- Job: the driven wheel of a humanoid robot's hip pitch drive. It swings a whole leg through 120°.
- Datum: the end face of a crossed roller bearing's inner ring. Bore 20 mm, six M3 threads on a 28 mm circle. Only the area inside 36 mm diameter may be touched; the outer ring beside it stands still.
- Driving wheel: module 1.5, 60 teeth, 20° pressure angle, 90 mm centres, ratio 1:1. Its teeth lie 1 to 9 mm from the datum.
- Leg cradle: a flat boss 9 mm from the datum, with a pilot 11.97 mm in diameter and 3 mm long, six 3.4 mm holes in line with the bearing's threads, and two 3.03 mm dowel holes on the same circle, midway between screws.
- Torque: 24 N m lasting, 39 N m peak, both ways.
- Open to dust and turf fibres; greased.
- 24 a year.

The mating wheel fixes module 1.5 and 60 teeth. At 39 N m the teeth carry 39 / 0.045 = 870 N, about 170 MPa at the root over 8 mm of width. Strength is easy; wear in dirty grease is not, so I use quenched and tempered 42CrMo4.

The blank is turned from bar and the teeth are hobbed right round. Each tooth is 0.06 mm thin, which leaves 0.12 mm of backlash with an equal mate.

A 2 mm spigot of 19.97 mm centres the gear in the bearing. A boss 36 mm across and 1 mm high rests on the inner ring and holds the teeth clear of the fixed outer ring. The 12.03 mm bore takes the cradle's pilot.

Screws pass through to the bearing. Two tight 2.98 mm dowel holes carry the torque: 39 / 0.028 = 1,390 N on each pin.

Six windows between 37 and 79 mm diameter take out weight. They leave 4 mm spokes and a rim 3.6 mm thick under the teeth.

CAD program (FreeCAD, mm):

```python
"""Hip gear. z = 0 lies on the bearing's inner ring."""

import math

import FreeCAD as App
import Part
from FreeCAD import Vector

Z = Vector(0, 0, 1)


def polar(radius, degrees):
    return Vector(radius * math.cos(math.radians(degrees)), radius * math.sin(math.radians(degrees)), 0)


def circle_of(radius, count, start=0):
    return [polar(radius, start + 360 * k / count) for k in range(count)]


def bore(diameter, *centres):
    """Round cutters through the whole part."""
    return [Part.makeCylinder(diameter / 2, 60, centre - Z * 30) for centre in centres or [Vector()]]


def spoked(hub, rim, count, spoke, wide, corner=3.2):
    """The windows between a wheel's hub and its rim, given as diameters; a spoke lies on +x."""
    ring = Part.makeCylinder(rim / 2, wide).cut(Part.makeCylinder(hub / 2, wide))
    bar = Part.makeBox(rim / 2 + 1, spoke, wide, Vector(0, -spoke / 2, 0))
    windows = ring.cut([bar.rotated(Vector(), Z, 360 * k / count) for k in range(count)])
    upright = [e for e in windows.Edges if e.BoundBox.ZLength > wide / 2]
    return windows.makeFillet(corner, upright)


CLEARANCE = {2.5: 2.9, 3: 3.4, 4: 4.5, 5: 5.5, 6: 6.6}
BIG_PILOT = 12
DOWEL_D = 3
DOWEL_SEAT = DOWEL_D - 0.02
SLEW_BORE = 20
SLEW_INNER = 14
SLEW_BOSS = 36
PRESSURE, BACKLASH = 20, 0.12


def flank(module, teeth, radius):
    """Half the angle that an involute tooth fills at that radius, in degrees."""
    base = module * teeth / 2 * math.cos(math.radians(PRESSURE))
    involute = lambda a: math.tan(a) - a
    return math.degrees((math.pi / 2 - BACKLASH / module / 2) / teeth + involute(math.radians(PRESSURE)) - involute(math.acos(min(base / radius, 1))))


def spur(module, teeth):
    """A spur gear's face, with a tooth on +x."""
    pitch, edges = module * teeth / 2, []
    root, radii = pitch - 1.25 * module, [pitch - module, pitch, pitch + module]
    foot = flank(module, teeth, radii[0]) + math.degrees(0.2 * module / root)
    for k in range(teeth):
        at = 360 * k / teeth
        rising, falling = ([polar(r, at + way * flank(module, teeth, r)) for r in radii[::-way]] for way in (-1, 1))
        edges += [Part.LineSegment(polar(root, at - foot), rising[0]), Part.Arc(*rising), Part.LineSegment(rising[-1], falling[0]),
                  Part.Arc(*falling), Part.LineSegment(falling[-1], polar(root, at + foot)),
                  Part.LineSegment(polar(root, at + foot), polar(root, at + 360 / teeth - foot))]
    return Part.Face(Part.Wire([edge.toShape() for edge in edges]))


PILOT_BORE = BIG_PILOT + 0.03
SHAFT_FIT = 0.03
HIP_MODULE = 1.5
HIP_TEETH = 60
HIP_GEAR_WIDE = 8
HIP_GEAR_BOSS = 1
HIP_GEAR_RIM = 79
HIP_SPOKES = 6


def hip_gear_blank(hub, spoke):
    gear = spur(HIP_MODULE, HIP_TEETH).extrude(Z * HIP_GEAR_WIDE)
    gear = gear.cut(spoked(hub, HIP_GEAR_RIM, HIP_SPOKES, spoke, HIP_GEAR_WIDE))
    return gear.translated(Z * HIP_GEAR_BOSS)


HIP_DOWELS = circle_of(SLEW_INNER, 2, 90)  # they carry the torque from gear to cradle

boss = Part.makeCylinder(SLEW_BOSS / 2, HIP_GEAR_BOSS)
spigot = Part.makeCylinder(SLEW_BORE / 2 - SHAFT_FIT / 2, 1.5, Vector(0, 0, -1.5))
lead_in = Part.makeCone(SLEW_BORE / 2 - 0.5, SLEW_BORE / 2 - SHAFT_FIT / 2, 0.5, Vector(0, 0, -2))

gear = hip_gear_blank(SLEW_BOSS + 1, 4).multiFuse([boss, spigot, lead_in]).removeSplitter()
gear = gear.cut(bore(PILOT_BORE)
                + bore(CLEARANCE[3], *circle_of(SLEW_INNER, 6))
                + bore(DOWEL_SEAT, *HIP_DOWELS))

result = gear
Part.show(result)
```
